- Lines the inside of a station's flat rear wall against heat and cold. Datum: mid-width, ground.
- Bounded by side flanges at x ±351, the floor at 26 up, and lock keepers that hang down to 324.
- Fittings on the wall that need bare metal or room:
  - breaker box, x -296 to -156, and climate unit with its nuts, x ±149, both between 98 and 228 up;
  - drip pan under the climate unit, x ±135, with ears down to 74;
  - radio with ears, x 168 to 292, from 140 to 210;
  - earth stud at x -215, 70 up, with a wire from below;
  - cable nut, 26 across, at x 220, 95 up;
  - two aerial nuts, 14 across, at x ±90, 290 up;
  - switch bracket, x ±30, from 312 upward.
- Gantry posts stand 18 mm in front of the wall.
- No load; damp air. 60 a year.

The wall is crowded, so the lining must go on as one sheet that finds its own place, not as a dozen scraps. I use 8 mm foam, which leaves 10 mm to the posts for wiring, cut with a steel-rule die. Such a die is cheap enough for 60 a year, and the foam is glued on. It must be closed-cell foam, since open cells soak up damp and then insulate badly.

The sheet is 698 x 292 mm. Breaker box and climate unit share one large window, since a strip between them would be narrow and would tear; the pan's window runs into it. The radio has its own window, with 12 mm of foam left beside the large one. Margins round the fittings are about 3 mm, for hand fitting.

The earth stud gets a notch open at the bottom, so that its wire can come up from the floor, and the switch bracket one open at the top. The round holes are 14 mm larger than those in the wall, which leaves the nuts on bare metal. Corners of 3 mm suit the bent rule.

CAD program (FreeCAD, mm):

```python
"""Rear insulation."""

import FreeCAD as App
import Part
from FreeCAD import Vector

FRONT = Vector(0, -1, 0)
SIDES = (-1, 1)

T = 2  # sheet; every bend has an inside radius of one thickness
WIDTH, HEIGHT = 750, 361
DEPTH = 800
HALF = WIDTH / 2
RIM = HEIGHT - T  # top of the side and rear walls
LIP = 24  # flanges
FLOOR_Z = 26
FOAM = 8
PACKING = 3
LOCK_L = 16
KEEPER_Z = HEIGHT + PACKING - LOCK_L + T
KEEPER_DROP = 26
BOX = Vector(-226, DEPTH - T, 162)
BOX_SIZE = (140, 116, 58)
RADIO = Vector(230, DEPTH - T, 175)  # on the rear wall, its sockets downward
EAR = 12
EARTH_STUD = Vector(-215, DEPTH, 70)
INLET, INLET_D = BOX + Vector(-26, T, -30), 27
GLAND, GLAND_D = Vector(220, DEPTH, 95), 20
AERIALS, AERIAL_D = [Vector(x, DEPTH, 290) for x in (-90, 90)], 10
CLIMATE = Vector(0, DEPTH, 163)
CLIMATE_CUT = (262, 112)
CLIMATE_HOLES = [(x, y) for x in (-145, 145) for y in (-60, 60)]
PAN = Vector(0, DEPTH - T, 106)
PAN_L = 270
PAN_EAR_Z = -24
CONTACT = (40, 13, 10)
CONTACT_GAP = 4
ROOF_SWITCH_Z = HEIGHT + PACKING - T - 2 * CONTACT[2] - CONTACT_GAP
SWITCH_BRACKET, SWITCH_BRACKET_L, SWITCH_BRACKET_DROP = Vector(0, DEPTH - T, ROOF_SWITCH_Z), 60, 26
UNITS = {"computer": (92, 66, 34), "router": (83, 74, 25), "radio": (100, 70, 30), "fuse block": (80, 44, 20)}


def area(x0, x1, z0, z1, r, over=0):
    """A slab as thick as the foam, and over more on both sides, with corners of radius r."""
    slab = Part.makeBox(x1 - x0, FOAM + 2 * over, z1 - z0, Vector(x0, -T - FOAM - over, z0))
    corners = [e for e in slab.Edges if abs(e.Vertexes[0].Y - e.Vertexes[1].Y) > 1]
    return slab.makeFillet(r, corners)


REAR_PANEL = Vector(0, DEPTH, 0)


def rear_openings(more, frame):
    """The holes for the fittings of the rear wall: the round ones larger by twice more in diameter, the climate unit's by more in width and height."""
    openings = []
    for place, d in ((INLET, INLET_D + 0.4), (GLAND, GLAND_D + 0.3), *[(p, AERIAL_D + 0.3) for p in AERIALS]):
        openings.append(Part.makeCylinder(d / 2 + more, 12, place - frame, FRONT))
    w, h = CLIMATE_CUT[0] + more, CLIMATE_CUT[1] + more
    openings.append(Part.makeBox(w, 24, h, CLIMATE - frame - Vector(w / 2, 12, h / 2)))
    return openings


low, high = [CLIMATE.z + s * (CLIMATE_HOLES[-1][1] + 8) for s in SIDES]
radio_w, radio_h = UNITS["radio"][0] + 2 * EAR + 6, UNITS["radio"][1] + 6

foam = area(LIP + 2 - HALF, HALF - LIP - 2, FLOOR_Z + 4, KEEPER_Z - KEEPER_DROP - 2, 3)
cutouts = [
    area(BOX.x - BOX_SIZE[0] / 2 - 3, CLIMATE_HOLES[-1][0] + 8, low, high, 3, over=1),
    area(-PAN_L / 2 - 3, PAN_L / 2 + 3, PAN.z + PAN_EAR_Z - 11, high - 10, 3, over=1),
    area(-SWITCH_BRACKET_L / 2 - 3, SWITCH_BRACKET_L / 2 + 3, SWITCH_BRACKET.z - SWITCH_BRACKET_DROP - 3, RIM, 3, over=1),
    area(RADIO.x - radio_w / 2, RADIO.x + radio_w / 2, RADIO.z - radio_h / 2, RADIO.z + radio_h / 2, 3, over=1),
    area(EARTH_STUD.x - 12, EARTH_STUD.x + 12, 0, EARTH_STUD.z + 12, 3, over=1),
]
for tool in cutouts + rear_openings(7, REAR_PANEL):
    foam = foam.cut(tool)

result = foam.removeSplitter()
Part.show(result)
```
